- Front half of the housing round a syringe drive that tilts in a fork 21.4 mm wide.
- Datum: the tilt axis; x toward the tail, z up, y = 0 the joint with the rear half.
- Inside: frame (x −28 to 38) and end block (x −80 to −75), both 17 mm wide. M2 threads at (x, z) = (−20, −1), (34.5, −2.6), (−77.5, −9.5); one in the rear half at (−64, 9).
- Circuit board: 16.6 × 0.8 mm, x −74.8 to −31, lying at z = −11.5.
- Through the side: pivot with rubber ring, 9 mm across, at (0, 0); 3 mm pin at (−9, 0).
- From below: a lock plunger 3.6 mm thick, tip at (1.2, −11.4), passed sideways at assembly; a thumb slide, 12 mm wide, with a prong at y = −8.2 to −4.7 and z = −10 to −4.8, to be stopped at x = 1.8 against 50 N shared with the rear half; a cable in a rubber sleeve 3.3 mm across, gripped between the halves at (−24.6, −12.3) and running down toward the tail at 60°.
- On top: a lever 8.6 mm wide, swinging 10°.
- Wiped with alcohol. 60 a year.

With this many openings, ribs and ledges and only 60 a year, the shell is powder-printed in PA12, outside up. No mould is needed, and the walls have no draft.

The wall is 1.5 mm and the half is 10 mm deep, so the closed head has 0.7 mm on each side in the fork. Only the nose, ahead of the fork, is wider. Three countersunk M2 screws go into frame and end block, and a fourth through a lug on top into the rear half.

Ledges hold the board down with 0.3 mm to spare. A rib 6 mm thick, from x = −4.2 to 1.8, stops the slide. The notch for the lock plunger would cut a rib of 1.5 mm off the floor and leave it hanging on the side wall by 1.5 × 2.04 mm. 25 N at 1.7 mm from the wall would bend that with 56 MPa, and PA12 breaks at about 48 MPa. The 6 mm rib also stands on the floor ahead of the notch, and even on the wall alone its stress is only 3.5 MPa. The front lip of the top slot stops the lever. The side holes are 0.6 mm and 0.4 mm larger than ring and pin. A notch in the bottom edge lets the lock plunger pass as the head goes into the fork. There is also a window beside the motor and a short slot near the nose.

The part in build123d (millimetres):

```python
"""Head shell front."""

import functools
import math
from build123d import *

X, Y, Z = Vector(1, 0, 0), Vector(0, 1, 0), Vector(0, 0, 1)
UP = (Align.CENTER, Align.CENTER, Align.MIN)
SIDES = (-1, 1)
TILT = 46
TRUNNION_D = 5
DRAG_CORD = 2  # O-rings on the trunnions centre the head and brake it
STOP_PIN_D = 3
STOP_PIN_R = 9
LOCK_SLOPE = 38  # below the horizontal
MODULE = 0.5
TEETH = 48
SECTOR_R = MODULE * TEETH / 2
LOCK_TIP = SECTOR_R - MODULE
LOCK_HEAD_T = 3.6
SLEEVE_D = 10
HEAD_W = 20
HEAD_TOP, TAIL_BOTTOM, BELLY, TAIL_END, WALL, HEAD_EDGE = 8, -7, 13, 54, 1.5, 1.2
INNER = HEAD_W / 2 - WALL
FLOOR = WALL - BELLY
NOSE_ROWS = [(-80, 20, -12.6, 7), (-69.5, 24, -13.6, 11), (-68.5, 24, -13.6, 11.3), (-66, 19.6, -12.8, 10.4)]  # x, width, bottom, top
NOSE = NOSE_ROWS[0][0]
TOP_SCREW, LUG_R = (-64, 9), 2.7
NOSE_SCREW, BLOCK_SCREW, TAIL_SCREW = (-77.5, -9.5), (-20, -1), (34.5, -2.6)
SUNK_HEAD = 3.8  # ISO 7046 M2
WINDOW_X, WINDOW_Z = (35, 50), (0.6, 6.4)
SIGHT_X, SIGHT_Z = (-60, -52), 5.4
GRIP_X, GRIP_W, GRIP_TOP, GRIP_GROOVES = (-8, 14), 15, 10.5, (-2.2, 0, 2.2)
LEVER_SLOT_END, LEVER_STOP = 15, 5.8
RELIEF_L = 4
RELIEF_HOLE = 3
RELIEF_AT = (-24.6, 0, -12.3)
RELIEF_SLOPE = 60
END_BLOCK_T, END_BLOCK_Z = 5, (FLOOR + 0.2, 5.5)
MOTOR_X = 21
HEAD_BOARD_X = (-74.8, -31)
HEAD_BOARD_T = 0.8
LEVER_AT = (8.4, 3.4)
LEVER_LEAN = 18
LEVER_T = 6
LEVER_W = 8.6
LEVER_SWING = 10
RELEASE, RELEASE_BACK = 1.2, 1.1  # forward, and room to fall back without a syringe
SLIDE_X = (3, 32)
PRONG_END = 11.5
HOOK_X = (14.5, 17.5)
WING_END = 20.5
WING_W = 8.6
WING_Z = (-5.7, -4.7)


def polar(r, angle, about=(0, 0)):
    return about[0] + r * math.cos(math.radians(angle)), about[1] + r * math.sin(math.radians(angle))


def along(at, way, x_dir=None):
    """A place with its z axis along way."""
    way = Vector(way)
    return Location(Plane(origin=at, z_dir=way, x_dir=x_dir or (Z if abs(way.Z) < 0.5 else X)))


def block(x, y, z, mode=Mode.ADD):
    """A box between limits."""
    with Locations((min(x), min(y), min(z))):
        Box(abs(x[1] - x[0]), abs(y[1] - y[0]), abs(z[1] - z[0]), align=(Align.MIN,) * 3, mode=mode)


def both(width):
    return -width / 2, width / 2


def hole(at, way, d, depth, point=False, mode=Mode.SUBTRACT):
    """A hole that starts at at; point adds the drill's 118 degree cone."""
    with Locations(along(at, way)):
        Cylinder(d / 2, depth, align=UP, mode=mode)
    if point:
        with Locations(along(Vector(at) + Vector(way) * depth, way)):
            Cone(d / 2, 0, 0.3 * d, align=UP, mode=mode)


def outline(points, plane=Plane.XZ, radii=None):
    """A polygon; radii rounds the corners with these indices."""
    with BuildSketch(plane) as sketch:
        turn = sum(a[0] * b[1] - a[1] * b[0] for a, b in zip(points, [*points[1:], points[0]]))
        Polygon(*(points if turn > 0 else points[::-1]), align=None)
        for k, r in (radii or {}).items():
            fillet(sketch.vertices().sort_by_distance((*points[k], 0))[0], r)
    return sketch.sketch


LOCK_ANGLE = -LOCK_SLOPE - TILT  # where the lock plunger lies, seen from the head
RELIEF_WAY = X.rotate(Axis.Y, RELIEF_SLOPE)


def head_outline(inset):
    r, tail = BELLY - inset, TAIL_BOTTOM + inset
    front, top, end, bend = NOSE_ROWS[1][0], HEAD_TOP - inset, TAIL_END - inset, math.sqrt(r * r - tail * tail)
    with BuildSketch(Plane.XZ) as side:
        with BuildLine():
            Polyline((0, -r), (front, -r), (front, top), (end, top), (end, tail), (bend, tail))
            RadiusArc((bend, tail), (0, -r), r)
        make_face()
        if not inset:
            fillet(side.vertices().group_by(Axis.X)[-1], 1.5)
    return side.sketch


@functools.cache
def head_case():
    """Both shells in one, before they are parted."""
    with BuildPart() as case:
        extrude(head_outline(0), HEAD_W / 2, both=True)
        fillet([e for e in case.edges() if abs(e.center().Y) > INNER and e.center().X > NOSE_ROWS[1][0] + 1], HEAD_EDGE)
        for x, width, bottom, top in NOSE_ROWS:
            with BuildSketch(Plane.YZ.offset(x)):
                with Locations((0, (top + bottom) / 2)):
                    RectangleRounded(width, top - bottom, 1.6)
        loft(ruled=True)
        hole((TOP_SCREW[0], -HEAD_W / 2, TOP_SCREW[1]), Y, 2 * LUG_R, HEAD_W, mode=Mode.ADD)
        g0, g1 = GRIP_X
        extrude(outline([(g0, HEAD_TOP - 0.5), (g0 + 3, GRIP_TOP), (g1 - 5, GRIP_TOP), (g1, HEAD_TOP - 0.5)]), GRIP_W / 2, both=True)  # ribbed thumb rest
        for x in GRIP_GROOVES:
            hole((x, -GRIP_W, GRIP_TOP), Y, 1.2, 2 * GRIP_W)
        block((-75, -71), both(5), (7.9, 12), Mode.SUBTRACT)  # nail notch on the nose

        extrude(head_outline(WALL), INNER, both=True, mode=Mode.SUBTRACT)
        block((NOSE + END_BLOCK_T, -60), both(2 * INNER), (FLOOR, HEAD_TOP - WALL), Mode.SUBTRACT)
        block((NOSE, -60), both(2 * INNER), (FLOOR, END_BLOCK_Z[1] + 0.2), Mode.SUBTRACT)
        pushed = LEVER_SWING - LEVER_LEAN
        face = polar(-LEVER_T / 2, pushed, LEVER_AT)
        slot = [(face[0] - 1.2, face[1]), (LEVER_SLOT_END, face[1]), (LEVER_SLOT_END, 20), *(polar(r, 90 + pushed, face) for r in (16, LEVER_STOP))]
        extrude(outline(slot), LEVER_W / 2 + 0.3, both=True, mode=Mode.SUBTRACT)  # the lip of its front end stops the tilt lever
        stop = SLIDE_X[0] - RELEASE
        block((stop, PRONG_END + RELEASE_BACK), both(2 * INNER), (-20, 0), Mode.SUBTRACT)  # release slide
        block((PRONG_END, HOOK_X[1] + RELEASE_BACK), both(6.4), (-20, 0), Mode.SUBTRACT)
        block((PRONG_END, WING_END + RELEASE_BACK), both(WING_W + 0.6), (WING_Z[0] - 0.1, 0), Mode.SUBTRACT)
        block((-9, stop), both(SLEEVE_D + 0.8), (-20, 0), Mode.SUBTRACT)  # sector and lock
        hole(Vector(RELIEF_AT) - RELIEF_WAY * RELIEF_L, RELIEF_WAY, RELIEF_HOLE, 2 * RELIEF_L)  # pinches the harness's sleeve
        board_top = FLOOR + HEAD_BOARD_T + 0.3
        for s in SIDES:
            block((stop - 6, stop), (s * (SLEEVE_D + 0.8) / 2, s * INNER), (FLOOR - 0.5, -8.9))  # the slide's stop; reaches the floor ahead of the lock plunger's notch
            for x in (-68, -44):  # ledges over the head board
                block((x - 3, x + 3), (s * 7, s * INNER), (board_top, board_top + 1))
            block((HEAD_BOARD_X[1] + 0.2, HEAD_BOARD_X[1] + 1.4), (s * 6.6, s * INNER), (FLOOR, board_top))
        for x, d in ((0, TRUNNION_D + 2 * DRAG_CORD + 0.2), (-STOP_PIN_R, STOP_PIN_D)):
            hole((x, -HEAD_W, 0), Y, d + 0.4, 2 * HEAD_W)
    return case.part


side = -1

out = Y * side
with BuildPart() as shell:
    add(head_case())
    block((-100, 100), (0, -side * 20), both(60), Mode.SUBTRACT)
    for x, z in (NOSE_SCREW, BLOCK_SCREW, TAIL_SCREW, TOP_SCREW)[:3 if side > 0 else 4]:
        hole((x, 0, z), out, 2.2, HEAD_W)
        hole((x, side * HEAD_W / 2, z), out, SUNK_HEAD, 3)
        with Locations(along((x, side * HEAD_W / 2, z), -out)):
            Cone(SUNK_HEAD / 2, 0.9, 1, align=UP, mode=Mode.SUBTRACT)
    if side < 0:
        with BuildSketch(Plane.XZ.offset(INNER)):
            with Locations((sum(WINDOW_X) / 2, sum(WINDOW_Z) / 2)):
                RectangleRounded(WINDOW_X[1] - WINDOW_X[0], WINDOW_Z[1] - WINDOW_Z[0], 0.8)
            with Locations((sum(SIGHT_X) / 2, SIGHT_Z)):
                SlotOverall(SIGHT_X[1] - SIGHT_X[0], 1)
        extrude(amount=WALL, mode=Mode.SUBTRACT)
        lock = polar(LOCK_TIP - 0.5, LOCK_ANGLE)
        block((lock[0] - LOCK_HEAD_T / 2 - 0.6, lock[0] + LOCK_HEAD_T / 2 + 0.8), (0, -HEAD_W), (-20, lock[1]), Mode.SUBTRACT)  # passes the lock plunger as the head goes into the fork
    else:
        hole((TOP_SCREW[0], 0, TOP_SCREW[1]), out, 3, 7)  # M2 insert
        under = HEAD_TOP - WALL
        for x in ((MOTOR_X + 3, WINDOW_X[1]), (-56, -36)):  # lips that set the shells flush
            block(x, (0, 2), (under - 1, under))
            block(x, (-1.5, 0), (under - 1, under - 0.2))

result = shell.part
```
